Design the lever that compares pressure times flow with a spring. It turns on a fixed, upright 6 mm pin, which is the datum, in an oil-filled pocket 34 mm high.

- **Input:** a bronze shoe, 7 mm across, presses backwards on it, 12 mm below the pocket's mid-height. Its arm to the pin follows the pump's stroke, from 20.9 mm sideways at full flow to zero. The shoe follows the lever's face wherever that lies.
- **Output:** a valve spool of 8 mm lies crosswise, 32 mm behind the pin and 8 mm above mid-height. Its end face stands 4 mm to the side of the pin's axis, away from the shoe, and must be pushed 2 mm further.
- **Room:** the pocket reaches 30 mm from the pin on the shoe's side, 9.5 mm on the other and 9 mm to the back. From there an 18 mm bore, level with the spool, leads on.

The shoe pushes with up to 690 N, at 350 bar. Yearly need: 1,200.

Two arms at right angles do this: a broad pad for the shoe and a finger for the spool.

The rocker is milled from 31CrMoV9 and nitrided, because the shoe slides on it at every change of stroke. The eye is then honed and the pad lapped.

**Pad.** It runs from 5.5 mm on one side of the pin to 26 mm on the other, so the 7 mm shoe stays fully on it. Its face lies only 5.5 mm ahead of the pin's axis, since the shoe's friction acts on that distance. This leaves 2.5 mm of wall round the 6.05 mm eye.

**Height 33.6 mm.** Shoe and spool work 20 mm apart in height and try to tip the rocker; the long eye resists this.

**Finger.** It carries 690 x 20.9 / 32 = 450 N. Where its 4.5 mm root radius ends it measures 8 x 8.9 mm: 450 x 22 / 105 mm³ = 94 MPa. Its tip has a 4 mm radius, so it rolls on the spool's end instead of digging in with an edge.

The part in OpenSCAD (millimetres):

```openscad
// Rocker.

$fn = 96;
eps = 0.01;

POWER_X = 303;
SPOOL_Z = 150;
POWER_SPOOL_D = 8;
ROCKER_X = 271;
WINDOW_Z = 142;
POCKET_H = 34;
HUB_R = 5.5;
TIP_R = 4;
FINGER_H = 8;
PAD_L = 26;
ROCKER_PIN_D = 6;

FINGER_L = POWER_X - ROCKER_X;
ROCKER_H = POCKET_H - 0.4;
FINGER_Z = SPOOL_Z - WINDOW_Z;
FILLET_R = 4.5;
ROCKER_EYE = ROCKER_PIN_D + 0.05;  // E9 on a stock dowel

// Points of an arc around a centre, from one angle to another
function arc(centre, r, from, to, steps = 24) =
    [for (i = [0:steps])
        let (a = from + (to - from) * i / steps)
        centre + r * [cos(a), sin(a)]];

module rocker_pad() {
    hull() {
        circle(HUB_R);
        polygon([[-HUB_R, PAD_L], [-HUB_R, -HUB_R], [HUB_R, PAD_L]]);
    }
}

module rocker_finger() {
    polygon(concat(
        [[0, -HUB_R], [FINGER_L - POWER_SPOOL_D, -TIP_R]],
        arc([FINGER_L, 0], TIP_R, -90, 90, 48),
        arc([HUB_R + FILLET_R, TIP_R + FILLET_R], FILLET_R, 270, 180),
        [[0, HUB_R]]
    ));
}

module rocker() {
    difference() {
        union() {
            linear_extrude(ROCKER_H, center = true)
                rocker_pad();
            translate([0, 0, FINGER_Z])
                linear_extrude(FINGER_H, center = true)
                    rocker_finger();
        }
        cylinder(d = ROCKER_EYE, h = ROCKER_H + 2 * eps, center = true);
    }
}

rocker();
```
